A drive gearbox stands on the floor inside a robot's hull and must slide to tighten its chain. Its four M6 screws come from below through slots in the 4.76 mm floor. Please design what goes between the screw heads and the floor.

With the gearbox's middle as datum, the screws lie at x ±30, y ±22. The slots are 6.6 mm wide and let the gearbox travel 1.2 mm back and 4.8 mm forward. The screws are countersunk, with a sealing ring under each head. The chain pulls the gearbox along x with up to 2.1 kN, 47 mm to one side of its middle, and clamping alone must hold it.

The robot drives through water, so the slots must be sealed at every position. Nothing may hang more than 6 mm below the floor, where it can scrape on kerbs. 160 a year.

Sealing four slots that the screws move along calls for one seal round them all, on a plate that travels with the gearbox. At either end of travel the slots reach 39.3 mm from the plate's middle. The O-ring groove's inner edge is at 40.8 mm, so it never crosses a slot.

The groove is 3.4 mm wide and 1.9 mm deep for a 2.5 mm cord, which is squeezed by 0.6 mm as the plate meets the floor metal to metal. That contact keeps the clamp firm. The chain's 2.1 kN, 47 mm off the middle, also twists the gearbox with 99 N m, and the two together ask 1.06 kN at the worst screw. At 6 kN a screw and a friction of 0.15, the gearbox's face alone holds 0.9 kN there, which is too little. But the countersunk heads tie the plate to the gearbox, so the plate would have to slide too, and both faces of the floor together hold 1.8 kN.

The plate is 94 x 68 x 4.76 mm. Countersinks 3.4 mm deep bring the heads flush, so no head catches on a kerb. The plate's own edge stands 4.76 mm below the floor, of the 6 allowed. It is milled from 6061, as the groove needs a clean floor, and anodised. The corners are rounded to 10 mm.

The part in build123d (millimetres):

```python
"""Gearbox plate."""

from build123d import *

def across(width, middle=0):
    return middle - width / 2, middle + width / 2


PLATE = 4.76
LEAD_IN = 0.5  # chamfer on seats and shaft ends
CLEAR = {2: 2.4, 2.5: 2.9, 3: 3.4, 4: 4.5, 5: 5.5, 6: 6.6, 8: 9, 10: 11, 12: 12.5}  # ISO 273 medium clearance holes, but M12 is closer: 12.5, not 13.5
O_RING_GROOVE = (3.4, 1.9)
GEARBOX_HOLES = (60, 44)
GEARBOX_PLATE, GEARBOX_SEAL = (94, 68, 10), (85, 59, 10)  # a plate under the belly slides with each gearbox; the middle line of its O-ring runs round the slots
CUT = Mode.SUBTRACT
UNDER = (Align.CENTER, Align.CENTER, Align.MAX)
NZ = (0, 0, -1)


def seat(point, out, x_way=None):
    """The place at a point of a face, with Z out of the face."""
    return Plane(point, x_dir=x_way, z_dir=out).location


def drill(points, out, d, depth):
    with Locations(*[seat(p, out) for p in points]):
        Cylinder(d / 2, depth, align=UNDER, mode=CUT)


def bore(points, out, d, depth, lead_in=LEAD_IN):
    """A seat with its lead-in chamfer."""
    drill(points, out, d, depth)
    with Locations(*[seat(p, out) for p in points]):
        Cone(d / 2, d / 2 + lead_in, lead_in, align=UNDER, mode=CUT)


def countersink(points, out, m, depth):
    """Clearance holes for ISO 10642 heads."""
    bore(points, out, CLEAR[m], depth, (2.24 * m - CLEAR[m]) / 2)


with BuildPart() as plate:
    with BuildSketch():
        RectangleRounded(*GEARBOX_PLATE)
    extrude(amount=-PLATE)
    with BuildSketch():
        for grow, mode in ((O_RING_GROOVE[0], Mode.ADD), (-O_RING_GROOVE[0], CUT)):
            RectangleRounded(GEARBOX_SEAL[0] + grow, GEARBOX_SEAL[1] + grow, GEARBOX_SEAL[2] + grow / 2, mode=mode)
    extrude(amount=-O_RING_GROOVE[1], mode=CUT)
    countersink([(x, y, -PLATE) for x in across(GEARBOX_HOLES[0]) for y in across(GEARBOX_HOLES[1])], NZ, 6, PLATE)

result = plate.part
```
